At the mouth of a basin mixer's spout, something must join the 25 mm tube, whose end is reamed to 23.1 mm for 5.5 mm, to a removable 25 mm sleeve with an M22 x 1 thread 9 mm deep. The sleeve holds an aerator whose upper face lies 9.5 mm beyond the sleeve's back edge, with a rubber washer, 21 x 15 mm and 2.5 mm thick, to seal in front of it. It carries water at up to 65 °C, and about 350 N if the aerator blocks at 10 bar; make 20,000 a year.

A 1 mm tube wall is too thin to cut an M22 thread in, so the thread gets its own piece, turned from CW617N brass tube and brazed in before polishing and chroming.

A 23 mm lap, 5 mm long, enters the reamed end with a 0.05 mm gap. A 1 mm shoulder at the full 25 mm butts on the tube and is also the sleeve's stop. The brazed joint therefore lies 1 mm above the visible seam and can be polished flush.

The end face stands 7.5 mm from the sleeve's edge. That leaves 2 mm for the 2.5 mm washer, a 20% squeeze set by turned lengths and not by the user's hand. A relief 2 mm long lets the thread run out before the shoulder. The 16 mm bore leaves 2.2 mm of wall there.

The model, in FreeCAD:

```python
"""Outlet nipple. Its shoulder butts on the tube and stops the sleeve; the brazed joint is polished flush and plated over.
Drawn upside down: z = 0 is the sleeve's back edge, and z runs with the water."""

import FreeCAD as App
import Part
from FreeCAD import Vector

TUBE_D = 25
TUBE_WALL = 1
LAP_D = TUBE_D - 2 * TUBE_WALL
NIPPLE_LAP = 5
AERATOR_D = 22
NIPPLE_Z, NIPPLE_L, NIPPLE_BORE, NIPPLE_RELIEF_D, NIPPLE_RELIEF_L, NIPPLE_CHAMFER = -1, 7.5, 16, 20.4, 2, 0.7

lap = Part.makeCylinder(LAP_D / 2, NIPPLE_LAP, Vector(0, 0, NIPPLE_Z - NIPPLE_LAP))
shoulder = Part.makeCylinder(TUBE_D / 2, -NIPPLE_Z, Vector(0, 0, NIPPLE_Z))
relief = Part.makeCylinder(NIPPLE_RELIEF_D / 2, NIPPLE_RELIEF_L)
thread = Part.makeCylinder(
    AERATOR_D / 2, NIPPLE_L - NIPPLE_RELIEF_L - NIPPLE_CHAMFER, Vector(0, 0, NIPPLE_RELIEF_L)
)
chamfer = Part.makeCone(
    AERATOR_D / 2, AERATOR_D / 2 - NIPPLE_CHAMFER, NIPPLE_CHAMFER, Vector(0, 0, NIPPLE_L - NIPPLE_CHAMFER)
)
bore = Part.makeCylinder(
    NIPPLE_BORE / 2, NIPPLE_L - NIPPLE_Z + NIPPLE_LAP + 2, Vector(0, 0, NIPPLE_Z - NIPPLE_LAP - 1)
)

result = lap.multiFuse([shoulder, relief, thread, chamfer]).cut(bore).removeSplitter()
Part.show(result)
```
